Each drive wheel of an indoor robot rises and falls on two upright rods. Heights count from the top of the floor plate.

- Floor plate: 4 mm thick. Deck above: 5 mm thick, underside at 148 mm. Both have reamed 8 mm holes on the rod's axis, which keep the two rods parallel, and both must be held firmly to the rod.
- A sealed ball bushing LM12, 57 mm long, runs on the rod; its middle travels from 41.5 to 61.5 mm.
- A spring seat, which also stops the bushing at the top of its travel, pushes upward with up to 270 N. An E-clip DIN 6799 size 10 holds the seat, with its underside at 142 mm.
- Worst bending: 15 N m, when the whole robot stands on one wheel.
- Dust and some damp from mopped floors.
- 1,200 a year.

The balls run directly on the rod, so it must be hard and ground: 12 mm shafting to h6, hard-chromed because plain shafting would rust in the damp, and cut to length. Its running surface stays as bought, and only the ends and the groove are turned. Turning takes the chrome off there, so spigots and groove get a film of grease.

Even if one 12 mm section took the full 15 N m, stress would be 15,000/170 = 88 MPa, which is little for this steel.

Each end has a spigot of 7.97 mm for the reamed holes. It is 3.5 mm long, shorter than either plate is thick, so a screw head can pull the plate against the rod's shoulder. For that screw both ends have an M5 thread 14 mm deep. The shoulders stand 148 mm apart.

The clip's groove is 10 mm across and 1.25 wide, and starts at 141.95 mm. The bushing's upper end reaches only 90 mm, so its balls never meet the groove. The groove ends 4.8 mm below the shoulder, where little bending arrives.

The part in build123d (millimetres):

```python
"""Guide rod."""

from build123d import *

wall = 3
skirt_z0, skirt_z1 = 36, 192
lip_h = 7
floor_t = 4
deck_t = 5
floor_z = skirt_z0 + wall + floor_t
mid_z = skirt_z1 + lip_h - wall
floor_post_l = mid_z - deck_t - floor_z
pitch = {3: 0.5, 4: 0.7, 5: 0.8, 6: 1, 8: 1.25, 22: 1.5}
wheel_d = 140
axle_z = wheel_d / 2
shank_d = 16
carrier_h = 38
carrier_z = axle_z - shank_d / 2 + 1  # underside of the block that holds the bushing; this and every other _z here counts from the ground
rod_d = 12
rod_thread = 5
rod_tap = 14
rod_spigot_d, rod_spigot_l, rod_play = 8, 3.5, 0.03  # in reamed holes of floor plate and middle deck, which so keep the rods parallel
spring_z = carrier_z + carrier_h
spring_l = 80
seat_flange_t = 4
e_clip_groove = 10
e_clip_t = 1.2
e_clip_play = 0.05
e_clip_z = spring_z + spring_l + seat_flange_t


def turned(*profile):
    """A half section about z from (diameter, z) corners."""
    with BuildSketch(Plane.XZ) as sketch:
        with BuildLine():
            Polyline(*[(d / 2, z) for d, z in profile], close=True)
        make_face()
    return sketch.sketch


def tapped(d, depth):
    """A blind tapped hole from z = 0 downward: chamfered mouth, thread, and the tap drill's end."""
    core, floor = round(d - pitch[d] + 0.001, 1), depth + 4 * pitch[d]
    with BuildPart() as hole:
        revolve(turned((0, 0), (d + 1, 0), (d, -0.5), (d, -depth), (core, -depth), (core, -floor), (0, -floor - 0.3 * core)), Axis.Z)
    return hole.part


rod_spigot = rod_spigot_d - rod_play
rod_end = [(rod_spigot - 0.6, -rod_spigot_l), (rod_spigot, 0.3 - rod_spigot_l), (rod_spigot, 0), (rod_d - 1, 0), (rod_d, 0.5)]
rod_ends = [rod_end, [(d, floor_post_l - z) for d, z in rod_end]]
rod_groove = (e_clip_z - e_clip_play - floor_z, e_clip_z + e_clip_t - floor_z)


def sleeve(bore, outside, start, end):
    with BuildPart() as part:
        revolve(turned((bore, start), (outside, start), (outside, end), (bore, end)), Axis.Z)
    return part.part


with BuildPart() as part:
    revolve(turned((0, -rod_spigot_l), *rod_ends[0], *rod_ends[1][::-1], (0, floor_post_l + rod_spigot_l)), Axis.Z)
    add(sleeve(e_clip_groove, rod_d + 1, *rod_groove), mode=Mode.SUBTRACT)
    with Locations(Pos(0, 0, floor_post_l + rod_spigot_l), Location((0, 0, -rod_spigot_l), (180, 0, 0))):
        add(tapped(rod_thread, rod_tap), mode=Mode.SUBTRACT)

result = part.part
```
